A meter hangs by fixed hooks on the upper lip of a 35 mm DIN rail. This part catches the lower lip. Sizes in mm: y up from the rail's centreline, z forward from the meter's back.

- Rail lip: edge at y -17.5, 1 thick, its front against the base at z 5.
- It slides in a channel of the base, 14.4 wide, with its front wall at z 4. Above y -21.3 there is room to z 5.
- Two pairs of lips on the base hold it from behind: 10.4 between them, z 0 to 2.2, at y -22.5 to -27.5 and -37 to -42.
- A coil spring, 2.8 across and 14 long as fitted, stands on a seat of the base at y -32.5, centred at z 2.5, and pushes up with 5.7 N.
- Pushing the meter home must move it aside. A screwdriver from the front, at the lower end (y -44), must pull it down 3.
- It must stay in the base when off the rail, and take up slack on the lip.
- 50,000 a year.

Acetal slides well on the base without grease and makes good snap arms. A plain two-plate mould forms the part.

The catch reaches up to y -15. Behind it, a 45 degree ramp lets the rail push the slider down and out of its way. In front, a wedge rises 0.8 mm, and the spring drives it against the lip. With a 1 mm lip it settles with at least 1.6 mm of catch behind the rail.

Wings 1.4 mm thick run in front of the base's lips. Two arms, 8 mm long and 1.1 mm thick, carry barbs that pass the upper lips and then stop on their lower ends. They bend 0.7 mm, a strain of 1.5 × 1.1 × 0.7 / 7.5² = 2%. Pulled down 3 mm, the full-depth head meets the same lips from above.

The spring lies in a groove 3.2 mm wide. The tail has an eye of 6 × 3.5 mm for the screwdriver, closed by a 1.8 mm bar.

The part in FreeCAD (millimetres):

```python
"""Rail slider."""

import math

import FreeCAD as App
import Part
from FreeCAD import Vector

DRAFT = 0.6
PLAY = 0.2  # between mouldings that move
FIT = 0.1  # between mouldings that stay
BARB = 0.6
HEIGHT = 88
RAIL_FLOOR = 5
RAIL_SLOT = 1.2
SLIDER_W, SLIDER_NECK, SLIDER_TIP, SLIDER_HEAD, SLIDER_TRAVEL = 14, 10, -15, -19.5, 3
SLIDER_TOP, SLIDER_TAIL = RAIL_FLOOR - RAIL_SLOT, PLAY - HEIGHT / 2
WEDGE_Y, WEDGE_L, WEDGE_H = -16.3, 1.2, 0.8
STOP_Y, ARM_L, ARM_T, ARM_BARB, EYE_W, EYE_H, EYE_BAR = -27.5, 8, 1.1, 0.9, 6, 3.5, 1.8
LIP_T, LIPS = 2.2, [(SLIDER_HEAD - SLIDER_TRAVEL, STOP_Y), (-37, -42)]  # from y to y
SPRING_D = 2.8
SPRING_FITTED = 14
SPRING_SEAT = -32.5
THIN = 0.8


def outline(w, h, z, at, r):
    """A rectangle centred at a point, with corners of radius r."""
    x, y = at
    corners = ((1, 1), (-1, 1), (-1, -1), (1, -1))
    if not r:
        points = [Vector(x + i * w / 2, y + j * h / 2, z) for i, j in corners]
        return Part.makePolygon(points + points[:1])
    arcs = [Part.makeCircle(r, Vector(x + i * (w / 2 - r), y + j * (h / 2 - r), z), Vector(0, 0, 1), 90 * n, 90 * n + 90)
            for n, (i, j) in enumerate(corners)]
    edges = []
    for n, arc in enumerate(arcs):
        following = arcs[(n + 1) % 4]
        edges += [arc, Part.makeLine(arc.Vertexes[-1].Point, following.Vertexes[0].Point)]
    return Part.Wire(edges)


def pad(w, h, z0, z1, at=(0, 0), r=0, taper=DRAFT):
    """A rectangle sketched at z0 and extruded to z1, narrowing by the draft."""
    if not taper:
        return Part.makeBox(w, h, abs(z1 - z0), Vector(at[0] - w / 2, at[1] - h / 2, min(z0, z1)))
    inset = abs(z1 - z0) * math.tan(math.radians(taper))
    start = outline(w, h, z0, at, r)
    end = outline(w - 2 * inset, h - 2 * inset, z1, at, max(r - inset, 0))
    return Part.makeLoft([start, end], True, True)


def prism(points, direction):
    """A polygon extruded along a vector."""
    return Part.Face(Part.makePolygon(points + points[:1])).extrude(direction)


crest, heel, eye = SLIDER_TOP + WEDGE_H, SLIDER_TIP - SLIDER_TRAVEL, SLIDER_TAIL + EYE_BAR + EYE_H / 2
neck, spring_end = SLIDER_NECK / 2, SPRING_SEAT + SPRING_FITTED

# The catch has a lead-in behind, and in front a land and a wedge that the spring drives against the rail's lip.
profile = [(SLIDER_HEAD, PLAY), (heel, PLAY), (SLIDER_TIP, SLIDER_TOP - BARB), (SLIDER_TIP, SLIDER_TOP), (WEDGE_Y, SLIDER_TOP),
           (WEDGE_Y - WEDGE_L, crest), (heel, crest), (heel - FIT, SLIDER_TOP), (SLIDER_HEAD, SLIDER_TOP)]
catch = prism([Vector(-SLIDER_W / 2, y, z) for y, z in profile], Vector(SLIDER_W, 0, 0))
parts = [pad(SLIDER_NECK, SLIDER_HEAD + 1 - SLIDER_TAIL, SLIDER_TOP, PLAY, (0, (SLIDER_HEAD + 1 + SLIDER_TAIL) / 2))]
for start, end in ((SLIDER_HEAD, STOP_Y + ARM_T), (LIPS[1][0], SLIDER_TAIL)):  # wings
    parts.append(pad(SLIDER_W, start - end, SLIDER_TOP, LIP_T + PLAY, (0, (start + end) / 2), taper=0))
slider = catch.multiFuse(parts).removeSplitter()

slider = slider.cut(pad(SPRING_D + 2 * PLAY, spring_end - eye, SLIDER_TOP, PLAY + THIN, (0, (spring_end + eye) / 2), taper=0))
slider = slider.cut(pad(EYE_W, EYE_H, SLIDER_TOP, 0, (0, eye), r=0.5))
for side in (-1, 1):  # two spring arms, whose barbs pass the upper lips and then stop on them
    slider = slider.cut(pad(ARM_T, ARM_L + ARM_T, PLAY, SLIDER_TOP, (side * (neck - 1.5 * ARM_T), STOP_Y + (ARM_T - ARM_L) / 2)))
    slider = slider.cut(pad(3 * ARM_T, ARM_T, PLAY, SLIDER_TOP, (side * neck, STOP_Y + ARM_T / 2)))
    barb = [(neck - PLAY, STOP_Y), (neck + ARM_BARB, STOP_Y), (neck + ARM_BARB, STOP_Y - 0.5), (neck - PLAY, STOP_Y - 2.5)]
    slider = slider.fuse(prism([Vector(side * x, y, PLAY) for x, y in barb], Vector(0, 0, LIP_T))).removeSplitter()

result = slider
Part.show(result)
```
